- Closes the front of a robot's wrist, clamps the tool flange's bearing and holds its seal.
- Datum: the wrist housing's front face, 82 mm across, with eight M3 threads on a 73 mm circle.
- Bearing: crossed roller, 65 mm outside. Its split outer ring stands 2.5 mm proud and must be clamped. The turning inner ring ends at about 52 mm diameter.
- Seal: for a 50 mm shaft, 62 mm outside, 7 mm wide, in front of the bearing.
- A turning tool carrier, 63 mm across, begins 16.5 mm ahead of the datum. At zero, a 6 mm gauge laid across both parts must find a notch here.
- Peak tilting moment 34 N m.
- Sits close to the arc. Light, as it hangs at the arm's end. 1,500 a year.

Bearing recess and seal seat share one axis, so the cap is turned from 6061-T6 tube, then drilled, tumbled and painted.

Inside are three steps. A 65 mm recess, 2 mm deep, slips over the proud bearing ring. A 55 mm lip presses on that ring and clears the turning one. A 62 mm bore, 7 mm deep, takes the seal. As the ring stands 2.5 mm proud and the recess is 2 mm deep, 0.5 mm stays open to the housing. The screws therefore always clamp the bearing. Grease could weep out there past the split ring, so the gap is filled with liquid gasket, which also keeps spatter out.

Eight M3 carry the moment: 4 × 34 / (8 × 0.073) = 233 N on the worst one, little beside its preload. Their heads are sunk, with 6 mm of metal beneath and 2.25 mm between head seat and seal.

The cap is 12 mm long, which leaves 4 mm to the tool carrier. The outside narrows from 82 to 76 mm at the front. The notch for the gauge is 6 mm wide and 3 mm deep. It ends 33 mm from the axis, as the seal seat lies just inside it, but the carrier's rim is at 31.5 mm. A straight gauge would miss the carrier by 1.5 mm. The gauge for this axis therefore has a nose that reaches 5 mm further in, to the end of the carrier's own notch at 28 mm. The nose is 8 mm thick, as the 4 mm gap and the carrier's notch, 5 mm deep, leave it 9 mm in front of the seal. The gauge's corners are rounded by 2 mm, like those of the notches.

The model, in CadQuery:

```python
"""Twist cap. z = 0 is its rear face, 0.5 mm ahead of the housing's front face; z points forward, to the tool carrier."""

import cadquery as cq

CLEAR = {3: 3.4}  # ISO 273 medium
TWIST_BEARING_OUTER = 65
TWIST_SEAL_OUTER = 62
CAP_SCREWS = (73 / 2, 22.5, 360, 8)  # radius, start, angle, count

lead = 0.4  # chamfer on each corner
bearing, lip, seal = TWIST_BEARING_OUTER / 2, 55 / 2, TWIST_SEAL_OUTER / 2

# The closed (radius, z) outline, outside first, with its square corners chamfered
TWIST_CAP = [
    (41 - lead, 0), (41, lead), (41, 7), (38, 12),
    (seal + lead, 12), (seal, 12 - lead), (seal, 5),
    (lip + lead, 5), (lip, 5 - lead), (lip, 2 + lead), (lip + lead, 2),
    (bearing, 2), (bearing, lead), (bearing + lead, 0),
]

piece = cq.Workplane("XZ").polyline(TWIST_CAP).close().revolve(360, (0, 0), (0, 1))

# Head seats and screws
piece = (
    piece.faces(">Z").workplane(origin=(0, 0, 0))
    .polarArray(*CAP_SCREWS)
    .cboreHole(CLEAR[3], 6.5, 6)
)

# With the axis at zero, a 6 mm gauge drops into the notches of both its links.
# the gauge's shoulder stops in this notch; its nose runs on 5 mm, into the tool carrier's
zero_notch = (
    cq.Workplane("XY", origin=(40, 0, 12 - 3))
    .box(14, 6, 3 + 0.01, centered=(True, True, False))
    .edges("|Z").fillet(2)
)

result = piece.cut(zero_notch)
```
